Two air regulators, two valves and a flow switch need a carrier beside the work space of a small mill. It hangs on the front edge of one column and reaches inward from it.

Take the lower of the column's two M5 threads as datum, x inward, z up. The other thread is at z = 80. The column's edge is 20 mm wide, x = -10 to 10. Regulators are centred at x = 70 and valves at x = 124, each at z = 17 and 63. Every unit has two 4.5 mm holes, at (-9, -13) and (9, 13) from its centre. The flow switch sits on the back, behind the valves, with holes at (150, 18) and (134, 62).

Together they weigh 0.6 kg. Someone setting a valve may lean on it with 50 N. Chips fly here, dry. Ten a year.

The threads decide the thickness, not someone leaning on a valve. 50 N acts 114 mm beyond the column's edge; on a section 120 x 4 mm that gives 18 MPa and about 0.2 mm of give. Thinner sheet would carry it too, but the units also need threads. With devices on both faces some holes have no room for a nut behind them, and 4 mm of steel takes all ten M4 threads directly.

The plate is 170 x 120 mm. It covers the column's edge and ends 10 mm past the flow switch's outer hole. Two 5.5 mm holes, 80 mm apart, fix it to the column. Corners are rounded to 4 mm, as hands work close by.

It is laser-cut from S235JR, as DC01 is standard only up to 3 mm, drilled and tapped in a jig, and powder coated against rust.

The model, in CadQuery:

```python
"""Air panel. It lies flat, with its back on z = 0: x runs inward, and y is the brief's z. The brief's datum, the lower M5 thread, is at (-270, 235, 0)."""

import cadquery as cq

BOTH = (-1, 1)
CLEAR = {3: 3.4, 4: 4.5, 5: 5.5, 6: 6.6, 8: 9}

PORTAL_X = 280
COLUMN_T = 20
AIR_PANEL, AIR_T, AIR_SCREW_Z = ((-PORTAL_X, -110), (215, 335)), 4, (235, 315)
AIR_ROWS, REGULATOR_X, VALVE_X = (252, 298), -200, -146  # the lower row cools the spindle, the upper one blows the chips away
FLOW_AT, FLOW_SCREWS = (-128, 275), [(8, -22), (-8, 22)]  # the cooling air's flow switch, on the panel's back
AIR_MOUNT = [(COLUMN_T / 2 - PORTAL_X, z) for z in AIR_SCREW_Z]
AIR_UNIT_HOLES = ([(x + side * 9, z + side * 13) for x in (REGULATOR_X, VALVE_X) for z in AIR_ROWS for side in BOTH]
                  + [(FLOW_AT[0] + x, FLOW_AT[1] + z) for x, z in FLOW_SCREWS])


def make_air_panel():
    (x0, x1), (y0, y1) = AIR_PANEL
    return (
        cq.Workplane("XY")
        .box(x1 - x0, y1 - y0, AIR_T, centered=False)
        .translate((x0, y0, 0))
        .edges("|Z").fillet(4)
        .faces(">Z").workplane(origin=(0, 0, 0))
        .pushPoints(AIR_MOUNT).hole(CLEAR[5])
        .pushPoints(AIR_UNIT_HOLES).hole(4)
    )


result = make_air_panel()
```
